Each rear caster of a workshop floor jack needs a wheel that rolls on concrete while the jack creeps forward under a raised car. The wheel turns on a fixed 9.8 mm steel axle, 28 mm above the floor, between fork legs whose inner faces are 34 mm apart. A bolt head in the fork's roof comes down to 31 mm above the axle. The load is 6.5 kN at most, at walking pace or slower, on floors that are often wet and gritty. With two casters on each of 4,000 jacks, 8,000 wheels are made a year.

At 6.5 kN and creeping speed, a plain iron bore on the steel axle is enough. A hub 33 mm long gives a pressure of 6,500 / (9.8 x 33) = 20 MPa and leaves 0.5 mm to each fork leg, so the hub also guides the wheel sideways.

The axle's height sets the 56 mm diameter, which passes 3 mm under the bolt head. I make the tread 26 mm wide, narrower than the hub, so that it can't rub on the fork.

Ductile iron, sand-cast, suits this shape. A rim about 4 mm thick and a 20 mm hub are joined by a 4.5 mm web. The 10 mm bore is too small to core, so the hub is cast solid and is the one heavy lump; it shrinks last along its middle, which the drill takes out. The mould parts at the middle of the web, and rim and hub have about 3 degrees of draft from there, with 3 mm fillets. Bore and tread are turned in one set-up to run true, and the tread's edges get a 1 mm chamfer. The hub's ends are faced to 33 mm, because a raw casting can come out a millimetre too long and bind in the fork.

The part in FreeCAD (millimetres):

```python
"""Caster wheel."""

import FreeCAD as App
import Part
from FreeCAD import Vector

FORK_T = 4
FORK_W = 42
ROLLER_D = 56
ROLLER_W = 26
RIVET_D = 10


def make_wheel(d, width, shift, hub_d, hub_z, hole, band):
    """A cast wheel: rim, web and hub, parted at the web (z = 0)."""
    low, high, lean, web = shift - width / 2, shift + width / 2, 0.05, 2.25
    upper = [(hub_d / 2, hub_z[1]), (hub_d / 2 + lean * hub_z[1], web), (d / 2 - band - lean * high, web), (d / 2 - band, high)]
    lower = [(d / 2 - band, low), (d / 2 - band + lean * low, -web), (hub_d / 2 - lean * hub_z[0], -web), (hub_d / 2, hub_z[0])]
    profile = [(hole / 2, hub_z[0]), *reversed(lower), (d / 2, low), (d / 2, high), *reversed(upper), (hole / 2, hub_z[1])]
    points = [Vector(r, 0, z) for r, z in profile]
    face = Part.Face(Part.makePolygon(points + points[:1]))
    wheel = face.revolve(Vector(0, 0, 0), Vector(0, 0, 1), 360)

    circles = [e for e in wheel.Edges if isinstance(e.Curve, Part.Circle)]
    wheel = wheel.makeFillet(3, [e for e in circles if abs(abs(e.Curve.Center.z) - web) < 0.01])

    circles = [e for e in wheel.Edges if isinstance(e.Curve, Part.Circle)]
    return wheel.makeChamfer(1, [e for e in circles if abs(e.Curve.Radius - d / 2) < 0.01])


half = FORK_W / 2 - FORK_T - 0.5

result = make_wheel(ROLLER_D, ROLLER_W, 0, 20, (-half, half), RIVET_D, 4)
Part.show(result)
```
